A servomotor in a robot's forearm, 11 N m and 3,000 rpm, drives a hollow shaft 132 away through an HTD 8M belt, 20 wide and 520 long, at equal speed. From the motor's flange, its centring boss ends at 3.5, its 24 shaft at 50, with a key 8 wide that stands 3 proud, and the belt runs from 24 to 44; the 32-tooth pulley on the hollow shaft guides the belt's far edge only. The driving wheel goes in with the motor through a 113 bore in the mounting plate, and must come off the shaft again for service; the yearly need is 200.

Equal speed means 32 teeth here too, 80.1 across the tips. At 11 N m the belt pulls with 11 / 0.0407 = 270 N, which is little. C45 is chosen for its teeth, which have to outlast many belts.

The blank is turned, the tooth gaps are milled right through to the H8M form, 3.6 deep, and the keyway is broached. The flange is a ring of its own, cut from 1.5 steel sheet with a 60 bore, and is pressed onto a 60 shoulder once the gaps are milled. In one piece with the wheel it would stand 7.1 above their floor, so a form cutter 60 across would have to stop 19 short of it, while the belt runs to within 0.2. The shoulder stands 0.5 proud of the ring, and its edge is staked into a 0.5 chamfer on the ring's bore, so that the belt can't push the ring off. The model is the wheel alone, ready for its ring. Only the motor's side has a flange, 87 across, since the other pulley holds the belt's far edge. It passes the 113 bore easily, and the belt can be slipped on from the open side.

A hub 46 across and 18 long reaches back toward the motor and stops 0.8 short of its boss. It lengthens the seat on the shaft to 40. It also gives the M5 set screw solid metal clear of the teeth. The key carries the torque; the screw only stops the wheel from wandering.

The model, in build123d:

```python
"""A5 motor pulley."""

import math
from collections import namedtuple
from build123d import *

Holes = namedtuple("Holes", "face spots d depth tapped sink reamed fine", defaults=(False, None, False, None))  # sink: counterbore (d, depth); fine: the pitch of a fine thread
Seat = namedtuple("Seat", "face d depth cored fit over", defaults=(0, 0, False, 6))  # a round face or bore; over: cleared above the face
Turned = namedtuple("Turned", "outside bore holes keyseats grooves threads", defaults=((), (), (), (), ()))  # outlines: (d, z), z rising
Pulley = namedtuple("Pulley", "teeth bore hub key")  # hub: its length under the flange; key: width, and depth in the hub


def polar(radius, angle):
    return radius * math.cos(math.radians(angle)), radius * math.sin(math.radians(angle))


def steps(z, *sections):
    """The outline of a stepped shaft or bore from z on; each section is (diameter, the z at which it ends)."""
    starts = [z, *(end for _, end in sections)]
    return [point for start, (d, end) in zip(starts, sections) for point in ((d, start), (d, end))]


def facing(way, x=0.0, y=0.0, z=0.0):
    """The face through a point that looks along "+X", "-Z" and so on. Its first axis is Y on an X face, else X."""
    normal = Vector(*(float(way[0] + "1") * (axis == way[1]) for axis in "XYZ"))
    return Plane((x, y, z), x_dir=(0, 1, 0) if way[1] == "X" else (1, 0, 0), z_dir=normal)


def radial(radius, angle, z, rise=0.0):
    """The face on a round about Z that looks outward, and upward by the angle rise."""
    level, up = polar(1, rise)
    return Plane((*polar(radius, angle), z), x_dir=(*polar(1, angle + 90), 0), z_dir=(*polar(level, angle), up))


CENTRE = [(0, 0)]
LEAD_IN = 0.5
KEY_WIDTH, KEY_LENGTH, KEY_SUNK, KEY_ROOM = 5, 16, 2.8, 2.4  # DIN 6885 A 5 x 5
BELT_PITCH = 8
PITCH_LINE = 0.686
PULLEY_WIDTH, PULLEY_FLANGE, PULLEY_RIM, PULLEY_HUB = 22, 1.5, 3.5, 46
FLANGE_SEAT = 60  # the shoulder for the flange, a ring that is pressed on (H7 on p6) once the tooth gaps are milled
TOOTH_GAPS = {22: (3.3, 2.68, 11.3, 0.87), 32: (3.6, 2.63, 7, 1.02)}  # the H8M groove of ISO 13050, by the number of teeth: depth, root radius, flank angle, tip radius
TIP_RUNOUT = 0.02  # the tip radius runs out so far above the turned rim
SHAFT_KEY, MOTOR_KEY, SET_SCREW, SET_SCREW_ANGLE = (KEY_WIDTH, KEY_ROOM), (8, 3.3), (5, 8), 270
WRIST_TEETH = 22
PULLEYS = {"A4 motor pulley": Pulley(32, 24, 46, MOTOR_KEY), "A5 motor pulley": Pulley(32, 24, 18, MOTOR_KEY), "A4 tube pulley": Pulley(32, 40, 0, SHAFT_KEY), "A5 tube pulley": Pulley(32, 25, 0, SHAFT_KEY), "Wrist pulley": Pulley(WRIST_TEETH, 15, 0, SHAFT_KEY), "Sleeve pulley": Pulley(WRIST_TEETH, 30, 0, SHAFT_KEY)}


def outline(points, plane=Plane.XY, corner=0.0):
    """A sketch of a polygon, with rounded corners if wanted."""
    area = sum(a[0] * b[1] - a[1] * b[0] for a, b in zip(points, [*points[1:], points[0]]))
    with BuildSketch(plane) as sketch:
        Polygon(*(points if area > 0 else points[::-1]), align=None)
        if corner:
            fillet(sketch.vertices(), corner)
    return sketch.sketch


def revolved(section, face=Plane.XY):
    """A section (r, height) turned about the normal of a face."""
    return Solid.revolve(Face(Wire.make_polygon([face.from_local_coords((r, 0, height)) for r, height in section])), 360, Axis(face.origin, face.z_dir))


def block(x, y, z, corner=0.0, along=Axis.Z):
    """A box between pairs of coordinates, its edges along one axis rounded."""
    solid = Solid.make_box(x[1] - x[0], y[1] - y[0], z[1] - z[0], Plane((x[0], y[0], z[0])))
    return solid.fillet(corner, solid.edges().filter_by(along)) if corner else solid


PITCH = {2.5: 0.45, 3: 0.5, 4: 0.7, 5: 0.8, 6: 1, 8: 1.25, 10: 1.5, 12: 1.75, 14: 1.5, 16: 2, 18: 1.5, 20: 2.5, 25: 1.5}


def thread_pitch(holes):
    return holes.fine or PITCH[holes.d]


def tap_drill(holes):
    return round(holes.d - thread_pitch(holes) + 0.01 * (holes.d == 8) - 0.01 * (holes.d == 12), 1)


def hole_section(holes):
    """A drilled, counterbored or tapped hole; a tap's hole goes three pitches deeper than its thread."""
    core = [(tap_drill(holes), -holes.depth)] if holes.tapped else []
    upper = [(holes.d, -holes.sink[1]), (holes.sink[0], 1)] if holes.sink else [(holes.d, 1)]
    return steps(-holes.depth - (3 * thread_pitch(holes) if holes.tapped else 0), *core, *upper)


def seat_section(seat):
    """A milled face or bore; a bore that fits has a lead-in."""
    mouth = [(seat.d, -LEAD_IN), (seat.d + 2 * LEAD_IN, 0)] if seat.fit else []
    return [(seat.d, -seat.depth), *mouth, (seat.d + 2 * LEAD_IN * seat.fit, seat.over + 0.01)]


def machine(*features):
    """Cuts seats and holes from the part that is being built."""
    tools = []
    for feature in features:
        points, spots = (seat_section(feature), CENTRE) if isinstance(feature, Seat) else (hole_section(feature), feature.spots)
        half = [(0, points[0][1]), *((d / 2, z) for d, z in points), (0, points[-1][1])]
        tools += [revolved(half, spot_face(feature.face, spot)) for spot in spots]
    if tools:
        add(tools, mode=Mode.SUBTRACT, clean=False)


def spot_face(face, spot):
    return Plane(face.from_local_coords(spot), face.x_dir, face.z_dir)


def broken(points, inside=False):
    """An outline (d, z) with a lead-in chamfer on each edge that stands out."""
    way = -1 if inside else 1
    padded = [(points[0][0] - way * 9, points[0][1]), *points, (points[-1][0] - way * 9, points[-1][1])]
    out = []
    for before, (d, z), after in zip(padded, padded[1:], padded[2:]):
        if before[1] == z and way * (d - before[0]) > 3 * LEAD_IN and after[0] == d:
            out += [(d - way * 2 * LEAD_IN, z), (d, z + LEAD_IN)]
        elif after[1] == z and way * (d - after[0]) > 3 * LEAD_IN and before[0] == d:
            out += [(d, z - LEAD_IN), (d - way * 2 * LEAD_IN, z)]
        else:
            out.append((d, z))
    return out


def turn(piece):
    """The revolve, grooves, keyseats and holes of a turned piece."""
    outside = broken(piece.outside)
    bore = broken(piece.bore, True) if piece.bore else [(0, outside[0][1]), (0, outside[-1][1])]
    revolve(outline([(d / 2, z) for d, z in [*outside, *bore[::-1]]], Plane.XZ), Axis.Z)
    for d, start, end in piece.grooves:
        crest = max(a[0] for a, b in zip(piece.outside, piece.outside[1:]) if a[1] < (start + end) / 2 < b[1])
        revolve(outline([(d / 2, start), (crest / 2 + 0.1, start), (crest / 2 + 0.1, end), (d / 2, end)], Plane.XZ), Axis.Z, mode=Mode.SUBTRACT)
    cut_keyseats(piece.keyseats)
    machine(*piece.holes)


def cut_keyseats(keyseats):
    for d, z in keyseats:
        with BuildSketch(facing("+X", d / 2 - KEY_SUNK, 0, z)) as slot:
            SlotOverall(KEY_LENGTH, KEY_WIDTH, rotation=90)
        extrude(slot.sketch, KEY_WIDTH, mode=Mode.SUBTRACT)


def cut_keyway(bore, key, start, end):
    add(block((0, bore / 2 + key[1]), (-key[0] / 2, key[0] / 2), (start, end)), mode=Mode.SUBTRACT)


def set_screw_hole(d, bore, z):
    return Holes(radial(d / 2, SET_SCREW_ANGLE, z), CENTRE, SET_SCREW[0], (d - bore) / 2 + LEAD_IN, True)


def pulley_d(teeth):
    return teeth * BELT_PITCH / math.pi - 2 * PITCH_LINE


def pulley_blank(pulley):
    """The flange's outer face is at z = 0, the hub below it and the teeth above. The flange's shoulder stands proud of it, to be staked."""
    d = pulley_d(pulley.teeth)
    hub = [(PULLEY_HUB, -LEAD_IN)] if pulley.hub else []
    return Turned(steps(-pulley.hub, *hub, (FLANGE_SEAT, PULLEY_FLANGE), (d, PULLEY_WIDTH)), steps(-pulley.hub, (pulley.bore, PULLEY_WIDTH)))


def pulley_hole(pulley):
    """The set screw sits in the hub, or else under a tooth gap."""
    if pulley.hub:
        return set_screw_hole(PULLEY_HUB, pulley.bore, 9 - pulley.hub)
    return set_screw_hole(round(pulley_d(pulley.teeth) - TOOTH_GAPS[pulley.teeth][0]), pulley.bore, 12)


def gap_flank(teeth):
    """One side of a tooth gap that lies on +X: the centre of its root, the two ends of its straight flank, the centre of its tip, and the tip's end."""
    depth, root, angle, tip = TOOTH_GAPS[teeth]
    rim, along, across = pulley_d(teeth) / 2, Vector(polar(1, angle)), Vector(polar(1, angle + 90))
    centre = Vector(rim - depth + root, 0)
    beside = centre + across * (root + tip)
    flank = along * (math.sqrt((rim + TIP_RUNOUT - tip) ** 2 - beside.dot(across) ** 2) - beside.dot(along))
    return centre, centre + across * root, centre + across * root + flank, beside + flank, (beside + flank).normalized() * (rim + TIP_RUNOUT)


def cut_teeth(teeth, start):
    (centre, foot, shoulder, _, crest), (_, root, _, tip) = gap_flank(teeth), TOOTH_GAPS[teeth]
    with BuildSketch() as gap:
        with BuildLine():
            RadiusArc(centre - (root, 0), foot, root)
            Line(foot, shoulder)
            RadiusArc(shoulder, crest, -tip)
            Polyline(crest, crest + (3, 0), (crest.X + 3, 0), centre - (root, 0))
        make_face()
        mirror(about=Plane.XZ)
    with BuildSketch(Plane.XY.offset(start)) as gaps:
        with PolarLocations(0, teeth, SET_SCREW_ANGLE):
            add(gap.sketch)
    extrude(gaps.sketch, PULLEY_WIDTH, dir=(0, 0, 1), mode=Mode.SUBTRACT)


name = "A5 motor pulley"

pulley = PULLEYS[name]
with BuildPart() as wheel:
    turn(pulley_blank(pulley))
    cut_teeth(pulley.teeth, PULLEY_FLANGE)
    cut_keyway(pulley.bore, pulley.key, -pulley.hub, PULLEY_WIDTH)
    machine(pulley_hole(pulley))

result = wheel.part  # without its flange, which is a piece of its own
```
